The bridge joins the tops of two side walls and passes the carrying load from two folding handles to them. Datum: centre of its underside, x across, y back, z up, in millimetres.

- Walls: faces at x ±184.5, each with two M4 screws at y ±29, z 6.5, reaching 7.4 past the face.
- Handles: 98 wide in y, 8 thick. They turn on 3 mm pins along y, at x ±33, z 8. Folded outward they reach x ±91.5, with their tips resting 3 above the underside.
- Nothing may stand above z 14.5, where the next box stacks.
- A thin cover hangs below on four M3 screws at x ±172, y ±45.
- Load: 250 N upward, shared by the two pivot lines.
- Clean-room air, wiped and rinsed.
- Make 200 a year.

With 125 N at each pivot line, 151.5 mm from the wall, the bridge sees about 19 N·m. I mill it from 6061-T6 plate, 110 wide and 12 thick.

A recess of 210 x 98.6 takes the folded handles with 0.3 mm at each side. Its floor is 3 mm thick, and the 5.7 mm walls left along both edges do most of the bending work. At the pivot holes the modulus is about 290 mm³, so the stress is 65 MPa, well below the alloy's roughly 275.

Past the recess nothing needs the full width, so the middle of each end is cut away. Two arms, each 31 wide, remain for the M4 threads and cover screws, and the plan becomes an H. Pocket corners are 7 mm in radius.

The pivot holes go straight through the recess walls, 0.02 under pin size for a press fit. Cutting the 369 length in one set-up keeps the walls parallel.

CAD program (CadQuery, mm):

```python
"""Bridge."""

import cadquery as cq

RIB_SPAN = 369
SHEET_T = 1.5
COVER_Z = 166
COVER_SCREWS = [(x, y) for x in (-172, 172) for y in (-45, 45)]  # the cover hangs on these
BRIDGE_SCREWS = [(y, 174) for y in (-29, 29)]
M3 = {"tap": 3, "tap_depth": 6, "d": 2.5, "depth": 8}
M4 = {"tap": 4, "tap_depth": 11, "d": 3.3, "depth": 14}
PRESS = 0.02  # interference of the dowels
BRIDGE_W, BRIDGE_T, BRIDGE_Z = 110, 12, COVER_Z + SHEET_T
FORK_W, POCKET_R = 48, 7
FORK_X, RECESS_L, RECESS_FLOOR = 125, 210, 3
HANDLE_W = 98
RECESS_W = HANDLE_W + 0.6
PIVOT_X = 33
PIVOT_Z = 175.5
PIVOT_D = 3


def tapped_holes(body, plane, points, size):
    """Cut blind tapped holes into the body, from their mouths on the plane down."""
    for d, depth in ((size["tap"], size["tap_depth"]), (size["d"], size["depth"])):
        body = body.copyWorkplane(cq.Workplane(plane)).pushPoints(points).hole(d, depth)
    return body


def end_plane(s, base=0):
    """The end face of a cross member, with local x along y and local y up."""
    return cq.Plane(origin=(s * RIB_SPAN / 2, 0, -base), xDir=(0, s, 0), normal=(s, 0, 0))


def side_plane(s, base=0):
    """The side face of the bridge, with local y up."""
    return cq.Plane(origin=(0, s * BRIDGE_W / 2, -base), xDir=(-s, 0, 0), normal=(0, s, 0))


# Plate with a fork at both ends
bridge = (
    cq.Workplane("XY")
    .box(RIB_SPAN, BRIDGE_W, BRIDGE_T, centered=(True, True, False))
    .pushPoints([(-RIB_SPAN / 2, 0), (RIB_SPAN / 2, 0)])
    .rect(RIB_SPAN - 2 * FORK_X, FORK_W)
    .cutBlind(BRIDGE_T)
    .edges("|Z")
    .filter(lambda e: abs(e.Center().x) < FORK_X + 1)
    .fillet(POCKET_R)
)

# Recess that the handles fold into
recess = (
    cq.Workplane("XY", origin=(0, 0, RECESS_FLOOR))
    .rect(RECESS_L, RECESS_W)
    .extrude(BRIDGE_T)
    .edges("|Z")
    .fillet(POCKET_R)
)
bridge = bridge.cut(recess)

for s in (-1, 1):
    # The handles' pivot holes
    bridge = (
        bridge.copyWorkplane(cq.Workplane(side_plane(s, BRIDGE_Z)))
        .pushPoints([(-PIVOT_X, PIVOT_Z), (PIVOT_X, PIVOT_Z)])
        .hole(PIVOT_D - PRESS, (BRIDGE_W - RECESS_W) / 2)
    )
    bridge = tapped_holes(bridge, end_plane(s, BRIDGE_Z), BRIDGE_SCREWS, M4)

underside = cq.Plane(origin=(0, 0, 0), xDir=(1, 0, 0), normal=(0, 0, -1))
bridge = tapped_holes(bridge, underside, COVER_SCREWS, M3)

result = bridge
```
